Please design the front wall of a rice machine's roller channel. It also guides each cut portion down toward a table pocket. Origin: mid-channel, at the height of the forming rollers' axes, x right, z up.

The plate rests on the 12 mm ends of four studs at (±76, 27) and (±76, 97), each with an M5 thread for a thumb screw. It must cover the rollers, which reach x ±61 and z −31 to 158, at least where they carry rice. The hopper's spout ends at z 159.5. Portions 42 mm front to back and 22 mm wide leave the rollers at z −13 and must then fall without rubbing; the table's top is at z −65.

Rice presses on it lightly. It comes off by hand for washing at up to 60 °C and must fit cold or warm. We build 500 a year.

A flat HDPE plate, 6 mm thick, does this. It is food safe, light to handle and milled from sheet in one clamping with the rice side up.

The main field is 172 mm wide, from z −19 to 159, just under the spout. Below it a tongue 36 mm wide runs down to z −57. That guides a 22 mm portion and stays 8 mm above the table.

From z −13 downward the rice side steps back by 2 mm. The portion is held tightly while the rollers shape it, then loses contact and drops.

From 20 to 60 °C the plate grows about 0.5 mm at each stud, 84 mm from their centre. Round holes would bind, so the four 5.5 mm openings are slots that point at the centre and give 1 mm each way. Together they keep the plate centred, cold or warm.

CAD program (build123d, mm):

```python
"""Front roller plate. It lies flat, rice side down at z = 0; its y is the brief's z plus 188, so the forming rollers' axes are at y = 188."""

from functools import cache
from math import atan2, degrees
from build123d import *

GUIDE_STUDS = [(x, z) for x in (-76, 76) for z in (215, 285)]
FRONT_GUIDE_T = 6
GUIDE_X, GUIDE_Z, TONGUE = 86, (169, 347), (18, 131)  # half width of the main field, its foot and top; half width and end of the tongue
FORM_Z = 188
PORTION = (22, 26, 9)  # width, height and corner of a closed cavity: 21 ml
RELIEF, RELIEF_Z = 2, FORM_Z - PORTION[1] / 2  # both roller plates step back under the closed cavity, so that the portion falls free
GROWTH = 1


def heading(a, b):
    return degrees(atan2(b[1] - a[1], b[0] - a[0]))


def at_z(z):
    return Plane.XY.offset(z)


def outline(points, plane=Plane.XY):
    """A closed polygon; a third number rounds that corner."""
    with BuildSketch(plane) as sketch:
        with BuildLine():
            Polyline(*[p[:2] for p in points], close=True)
        make_face()
        for p in points:
            if len(p) > 2 and p[2]:
                fillet(sketch.vertices().sort_by_distance((p[0], p[1], 0))[0], p[2])
    return sketch.sketch


def panel(u0, u1, v0, v1, r=0, plane=Plane.XY):
    return outline([(u0, v0, r), (u1, v0, r), (u1, v1, r), (u0, v1, r)], plane)


def radial_slots(points, about, width, plane=Plane.XY):
    """Slots that point at one place, which stays put as the piece grows."""
    with BuildSketch(plane) as sketch:
        for p in points:
            with Locations(p):
                SlotCenterToCenter(2 * GROWTH, width, rotation=heading(about, p))
    return sketch.sketch


def raise_from(sketch, plane, amount, mode=Mode.ADD):
    """Extrudes a sketch that was drawn on XY from that plane, along its normal."""
    extrude(plane * sketch, amount, dir=plane.z_dir, mode=mode)


def sink(sketch, plane, depth):
    """Cuts a sketch that was drawn on XY into the face at that plane."""
    raise_from(sketch, plane, -depth, Mode.SUBTRACT)


STUD_MIDDLE = tuple(sum(c) / len(GUIDE_STUDS) for c in zip(*GUIDE_STUDS))


def portion_relief():
    return panel(-GUIDE_X - 12, GUIDE_X + 12, TONGUE[1] - 4, RELIEF_Z)


def roller_plate(t, slot, relief_z):
    """Closes the rice channel at front or back; its tongue guides the portion down to the pocket. Four slots keep it centred, cold or warm."""
    right = [(*TONGUE, 5), (TONGUE[0], GUIDE_Z[0], 7), (GUIDE_X, GUIDE_Z[0], 8), (GUIDE_X, GUIDE_Z[1], 8)]
    with BuildPart() as plate:
        raise_from(outline(right + [(-x, z, r) for x, z, r in right[::-1]]), Plane.XY, t)
        sink(radial_slots(GUIDE_STUDS, STUD_MIDDLE, slot), at_z(t), t)
        raise_from(portion_relief(), at_z(relief_z), RELIEF, Mode.SUBTRACT)
    return plate.part


@cache
def make_front_roller_plate():
    return roller_plate(FRONT_GUIDE_T, 5.5, 0)


result = make_front_roller_plate()
```
